- Function: sits on the disc of a robot's head-pan servo and carries the servo that tilts the head forward and back.
- Datum: the centre of the pan disc's top face; x to the robot's left, y rearward, z up.
- Pan disc: 32 mm in diameter, M3 threads at x = ±11, and a screw in its centre.
- Tilt axis: along x at z = 21.
- Head plate: 12 mm thick, centred on x = 0. The tilt servo's disc meets its face at x = −6.
- Tilt servo: its disc stands 17 mm beyond the seat of its ears. The case is 40.4 × 20 mm, its middle 10.1 mm behind the axis. Ear holes are 49.5 × 10 mm apart, for M3. Its lead, 4 mm thick, leaves the middle of the case's rear end at x = −41.
- As it tilts, the head plate sweeps down to z = 3.2 above the disc.
- Load: 0.4 kg of head; 2 N·m if the tilt servo stalls.
- One a year, indoors.

Two servo faces at right angles call for a plain angle. The ears' seat must lie at x = −6 − 17 = −23, so the wall stands there and the head turns about its own middle.

I use 2 mm aluminium 5052-H32, laser-cut and folded once. The base is then 2 mm high and passes 1.2 mm under the tilting head plate; thicker sheet would use up that gap. The base is 32 mm wide, like the disc, with two 3.4 mm holes and a 6.5 mm hole round the centre screw.

The wall is 62 mm long and 36 mm high, with a window of 40.9 × 20.5 mm for the case. That leaves about 10 mm at each end for the ear screws. The servo's case and lead must pass through the window from the inner side, and beside the case's end a plain window leaves at most 0.5 mm for a lead of 4 mm. So the window's rear end has a round-ended notch at z = 21, 5 mm wide and 4.5 mm deep; it leaves 1.3 mm of metal to the ear holes. A stall twists the short strip between fold and disc: 2,000 N·mm / (32 × 2² / 3) = 47 N/mm², which this alloy takes without yielding.

The part in build123d (millimetres):

```python
"""Tilt bracket."""

from build123d import *

X, Y, Z = Vector(1, 0, 0), Vector(0, 1, 0), Vector(0, 0, 1)
BOTH = (1, -1)
BOARD = 12
SHEET = 2
M3_HOLE = 3.4
SERVO_L = 40.4
SERVO_W = 20
SERVO_MID = -10.1
SERVO_HOLES = [(SERVO_MID + a * 49.5 / 2, b * 5) for a in BOTH for b in BOTH]
HORN_TOP = 17
HORN_SCREW = 11
HORN_ROOM = 6.5
SHELF_W = 62
NOTCH_W, NOTCH_DEEP = 5, 4.5  # in the window's rear end, for the servo's lead
TILT_Z, TILT_BASE, TILT_TOP = 21, 16, 36
TILT_EARS_X = -BOARD / 2 - HORN_TOP


def facing(at, normal, x=None):
    """A place whose z points out of a face."""
    return Plane(Vector(at), x_dir=x, z_dir=normal).location


def drill(points, face, d, depth=None, sink=None):
    """Holes square to a face: through, blind or countersunk."""
    with Locations(*[facing(p, face) for p in points]):
        if sink:
            CounterSinkHole(d / 2, sink / 2, depth, counter_sink_angle=90)
        else:
            Hole(d / 2, depth)


def bend(at, outward, length, t):
    """A quarter turn of sheet that leaves the flat at its underside, toward outward, and stands up."""
    with BuildSketch(Plane(Vector(at) + Z * 2 * t, x_dir=outward, z_dir=outward.cross(Z))) as quarter:
        Circle(2 * t)
        Circle(t, mode=Mode.SUBTRACT)
        Rectangle(2 * t, 2 * t, align=(Align.MIN, Align.MAX), mode=Mode.INTERSECT)
    extrude(quarter.sketch, amount=length / 2, both=True)


def block(x, y, z, mode=Mode.ADD):
    """A box between two limits on each axis."""
    with Locations((min(x), min(y), min(z))):
        Box(abs(x[1] - x[0]), abs(y[1] - y[0]), abs(z[1] - z[0]), align=Align.MIN, mode=mode)


def servo_window(at, normal, along):
    with Locations(facing(at, normal, along) * Pos(SERVO_MID, 0)):
        Box(SERVO_L + 0.5, SERVO_W + 0.5, 4 * SHEET, mode=Mode.SUBTRACT)
    with Locations(*[facing(at, normal, along) * Pos(*p) for p in SERVO_HOLES]):
        Hole(M3_HOLE / 2, 2 * SHEET)


with BuildPart() as part:
    block((TILT_EARS_X + SHEET, TILT_BASE), (-TILT_BASE, TILT_BASE), (0, SHEET))
    bend((TILT_EARS_X + SHEET, 0, 0), -X, 2 * TILT_BASE, SHEET)
    block((TILT_EARS_X - SHEET, TILT_EARS_X), (-SERVO_MID - SHELF_W / 2, -SERVO_MID + SHELF_W / 2), (2 * SHEET, TILT_TOP))
    servo_window((TILT_EARS_X, 0, TILT_Z), X, -Y)
    with BuildSketch(Plane.YZ.offset(TILT_EARS_X)):
        with Locations((-SERVO_MID + (SERVO_L + 0.5) / 2, TILT_Z)):  # half of the slot lies in the window
            SlotOverall(2 * NOTCH_DEEP, NOTCH_W)
    extrude(amount=-SHEET, mode=Mode.SUBTRACT)
    drill([(s * HORN_SCREW, 0) for s in BOTH], Z, M3_HOLE)
    drill([(0, 0)], Z, HORN_ROOM)

result = part.part
```
